Outboard half of a folding joint in a drone's arm. A mechanic spins a sleeve onto it by hand to lock the arm straight, many times a day.

Coordinates: z outward along the arm from the hinge axis, y toward the hinge, x down.

- Outer arm: carbon tube, 40 mm outside, starting at z 18, with a 4 mm rivet in its top at z 44.
- Inboard half: two lugs 12.2 apart and 24 over the outside, 11 across, on an upright 5 mm coiled spring pin at y 16. Its face butts at z 0 for y below 4; beyond that it is cut back to z −9.5, under a flat at y 21.5.
- Sleeve: internal thread M48 × 2 from z 6 to 16 when locked, cut 0.08 mm slack and hard anodised; bore 45.6 inboard of z −1.
- Through the joint: an 8 mm hose and three leads, the largest 4.5 mm.

The arm folds 120° and the joint carries 53 N m in flight. Dust and pesticide. Yearly need: 1800.

A thread that is worked daily in grit settles the material and the coat: 7075-T6, turned, then milled at the knuckle, and hard anodised. Soft aluminium on aluminium would gall.

The M48 × 2 thread runs from z 6 to 15. Like the sleeve's, it is cut 0.08 mm slack on the pitch diameter, since the coat takes up about 0.06 mm on each; cut to the usual fit, the two could bind. Across a nose 45 mm high, 53 N m is about 1.2 kN on the lower side, little for a thread this large. A 1.3 mm ramp at its start helps the sleeve on. Behind it the body tapers to a 43 mm socket, bored 40.1, which takes 50 mm of tube for bonding.

The tongue is 12 mm wide, 0.2 less than the fork's gap. It is bored 5.1 mm, so it stays free enough to turn once coated, while the coiled pin springs out in it and adds friction.

On the hinge side the face is cut back 9.5 mm to clear the fork's lugs and to let the arm fold: at 120° the fork's edge between cut and flat lands on the flat back of the tongue, and this part's edge on the backs of the fork's lugs, which stops the arm there. That takes the first 3.5 mm of thread over nearly half the circle, and a flat interrupts the rest. The side away from the hinge keeps its thread whole. The way for hose and leads is 28 mm, offset from the pin and chamfered.

The model, in FreeCAD:

```python
"""Threaded socket."""

import FreeCAD as App
import Part
from FreeCAD import Vector

PIN_Y = 16
PIN_L = 24
SOCKET_D, SOCKET_BORE, NOSE_D, FOLD_BORE, LIGHT_BORE = 43, 40.1, 45.4, 21, 36
FOLD_WAY, FOLD_WAY_Y, FOLD_WAY_LEAD = 28, -3, 1  # the way for leads and hose lies away from the pin, so that they bend gently
THREADED_L, THREADED_SEAT = 68, 18
LOCK_THREAD = 48
THREAD_FROM = 6
THREAD_TO = 15
KNUCKLE = 5.5
KNUCKLE_ROUND = 5
KNUCKLE_ROOM = 9.5
TONGUE = 12
BUTT_Y = 4
TONGUE_BORE = 5.1  # within 5 H12 once it is anodised; the coiled pin springs out in it
SLEEVE_FROM = -32
LOCK_TRAVEL = 30
RIVET_HEAD = 8.4
RIVET_HOLE = 4.1
RIVET_X = (SLEEVE_FROM - LOCK_TRAVEL - RIVET_HEAD / 2, 44)  # the first is in the inboard half, where it stops the sleeve; the second is this part's


def turned(points):
    """The half section of a round piece about z, from (radius, z) points."""
    corners = [Vector(r, 0, z) for r, z in points]
    return Part.Face(Part.makePolygon(corners + corners[:1]))


THREADED_PROFILE = [(FOLD_BORE / 2, -KNUCKLE), (NOSE_D / 2, -KNUCKLE), (NOSE_D / 2, THREAD_FROM), (LOCK_THREAD / 2, THREAD_FROM + 1.3), (LOCK_THREAD / 2, THREAD_TO), (SOCKET_D / 2, THREAD_TO + 2.5),
                    (SOCKET_D / 2, THREADED_L - 0.4), (SOCKET_D / 2 - 0.4, THREADED_L), (SOCKET_BORE / 2 + 0.5, THREADED_L), (SOCKET_BORE / 2, THREADED_L - 0.5), (SOCKET_BORE / 2, THREADED_SEAT),
                    (LIGHT_BORE / 2, THREADED_SEAT), (LIGHT_BORE / 2, 16), (FOLD_BORE / 2, 12.5)]
THREADED_FLAT = 17
profile = THREADED_PROFILE
flat = THREADED_FLAT
rivet_z = RIVET_X[1]
pin_bore = TONGUE_BORE

half = turned(profile).revolve(Vector(0, 0, 0), Vector(0, 0, 1), 360)
half = half.cut(Part.makeCylinder(FOLD_WAY / 2, 4 * THREADED_SEAT / 2, Vector(0, FOLD_WAY_Y, -THREADED_SEAT)))

tongue = Part.makeBox(TONGUE, 2 * KNUCKLE, 20, Vector(-TONGUE / 2, PIN_Y - KNUCKLE, -10))
below = Part.makeBox(60, 60, 10, Vector(-30, -30, -10))
half = half.cut(below.cut(tongue))  # down to the butting face
room = Part.makeBox(60, 30 - BUTT_Y, KNUCKLE_ROOM, Vector(-30, BUTT_Y, 0))
half = half.cut(room.cut(tongue))  # room for the other half's knuckle
half = half.cut(Part.makeBox(60, 10, 2 * flat, Vector(-30, PIN_Y + KNUCKLE, -flat)))

# the lugs are round, so that no corner sweeps the leads
lug = Part.makeBox(2 * PIN_L, 2 * KNUCKLE, 2 * KNUCKLE, Vector(-PIN_L, PIN_Y - KNUCKLE, -KNUCKLE))
lug = lug.makeFillet(KNUCKLE_ROUND, [e for e in lug.Edges if abs(e.Length - 2 * PIN_L) < 0.01])
corners = Part.makeBox(2 * PIN_L, 2 * KNUCKLE + 2, 2 * KNUCKLE, Vector(-PIN_L, PIN_Y - KNUCKLE - 1, -2 * KNUCKLE - 0.2))
half = half.cut(corners.cut(lug)).removeSplitter()

mouth = [e for e in half.Edges if isinstance(e.Curve, Part.Circle) and abs(e.Curve.Radius - FOLD_WAY / 2) < 0.01 and abs(e.CenterOfMass.z) < 0.01]
half = half.makeChamfer(FOLD_WAY_LEAD, mouth)

half = half.cut(Part.makeCylinder(pin_bore / 2, 60, Vector(-30, PIN_Y, 0), Vector(1, 0, 0)))
half = half.cut(Part.makeCylinder(RIVET_HOLE / 2, 10, Vector(-SOCKET_D / 2 - 5, 0, rivet_z), Vector(1, 0, 0)))

result = half.removeSplitter()
Part.show(result)
```
